Two identical short shafts pass the drive sideways through a robot's hand, each with a bevel wheel at one end and a spur gear at the other. That makes 400 a year.

Distances are from the bevel gears' apex, in mm. Ball bearings 20 x 42 x 12 stand at 32 to 44 and 63 to 75; their inner rings are 28 across. The bevel wheel has a 17 bore, a key of 5 x 12 centred at 24.5, and a shim that must bear on the inner ring at 32. The wheel's front lies at about 17. The spur gear has a 20 bore, lies from 82 to 98, and has a key of 6 x 14.

In the harder place the shaft carries 48 N m at peak; in the faster one it turns at 3,090 rpm. Bearings and gears are pressed on at the bench.

One collar does the locating. At 26 mm across, between 75 and 82, it stops the outer bearing on one side and the spur gear on the other, and stays below the inner ring's 28. Both bearings go on from the inner end, the outer one first; only the spur gear comes from outside.

The 17 mm seat runs on to 32.5, half a millimetre under the bearing. So the shim meets the ring's face, not a corner of the shaft.

I turn it from 42CrMo4 bar as sold and grind the seats; at these loads it needs no hardening. The 17 mm end is the weakest. Its keyway leaves 14 mm, which sees some 90 MPa of shear at 48 N m, before the notch effect. Both keyways lie on the same side, so they are milled in one clamping.

CAD program (FreeCAD, mm):

```python
"""Cross shaft."""

import FreeCAD as App
import Part
from FreeCAD import Vector

KEYS = {5: (12, 3), 6: (14, 3.5)}  # DIN 6885 A by width: length, depth in the shaft
PRESS = 0.014  # a seat for a hub or a bearing is this much over its size
LEAD_IN = 0.5

B6004_BORE = 20  # ball bearing 6004 C3, 20 x 42 x 12
CROSS_HUB_Z = (82, 98)
CROSS_KEYS = (24.5, 90)
SLEEVE_SEAT = 69
SLEEVE_FLANGE = (88, 6)
SLEEVE_END = 32


def broken(points, edge=LEAD_IN):
    """A turned profile (radius, z), anticlockwise, with a lead-in chamfer on each square outside corner."""
    points = [Vector(r, 0, z) for r, z in points]
    out = []
    for a, b, c in zip(points[-1:] + points[:-1], points, points[1:] + points[:1]):
        before, after = b - a, c - b
        square = abs(before.dot(after)) < 1e-6 and before.cross(after).y < 0
        if square and b.x > 0 and min(before.Length, after.Length) > 2 * edge:
            out += [b - before * (edge / before.Length), b + after * (edge / after.Length)]
        else:
            out.append(b)
    return out


def steps(outside):
    """The profile of a stepped round piece from (diameter, from, to) rows that rise along z."""
    axis = [(0, outside[-1][2]), (0, outside[0][1])]
    return broken([(d / 2, z) for d, a, b in outside for z in (a, b)] + axis)


def keyseat(d, z, width):
    """A closed keyway in a shaft along z, on its +x side."""
    length, depth = KEYS[width]
    x = d / 2 - depth
    r = width / 2
    low, high = z - length / 2 + r, z + length / 2 - r
    slot = Part.Wire([
        Part.LineSegment(Vector(x, r, low), Vector(x, r, high)).toShape(),
        Part.Arc(Vector(x, r, high), Vector(x, 0, high + r), Vector(x, -r, high)).toShape(),
        Part.LineSegment(Vector(x, -r, high), Vector(x, -r, low)).toShape(),
        Part.Arc(Vector(x, -r, low), Vector(x, 0, low - r), Vector(x, r, low)).toShape(),
    ])
    return Part.Face(slot).extrude(Vector(depth + 1, 0, 0))


BEVEL_BORES = {"wheel 6": 17}
SLEEVE_TOP = SLEEVE_SEAT + SLEEVE_FLANGE[1]
CROSS_SHAFT_PROFILE = steps([
    (BEVEL_BORES["wheel 6"] + PRESS, 17, SLEEVE_END + 0.5),
    (B6004_BORE + PRESS, SLEEVE_END + 0.5, SLEEVE_TOP),
    (26, SLEEVE_TOP, CROSS_HUB_Z[0]),
    (B6004_BORE + PRESS, *CROSS_HUB_Z),
])
keys = [(BEVEL_BORES["wheel 6"], CROSS_KEYS[0], 5), (B6004_BORE, CROSS_KEYS[1], 6)]  # seat, place, width

profile = Part.Face(Part.makePolygon(CROSS_SHAFT_PROFILE + CROSS_SHAFT_PROFILE[:1]))
shaft = profile.revolve(Vector(0, 0, 0), Vector(0, 0, 1), 360)
for key in keys:
    shaft = shaft.cut(keyseat(*key))

result = shaft
Part.show(result)
```
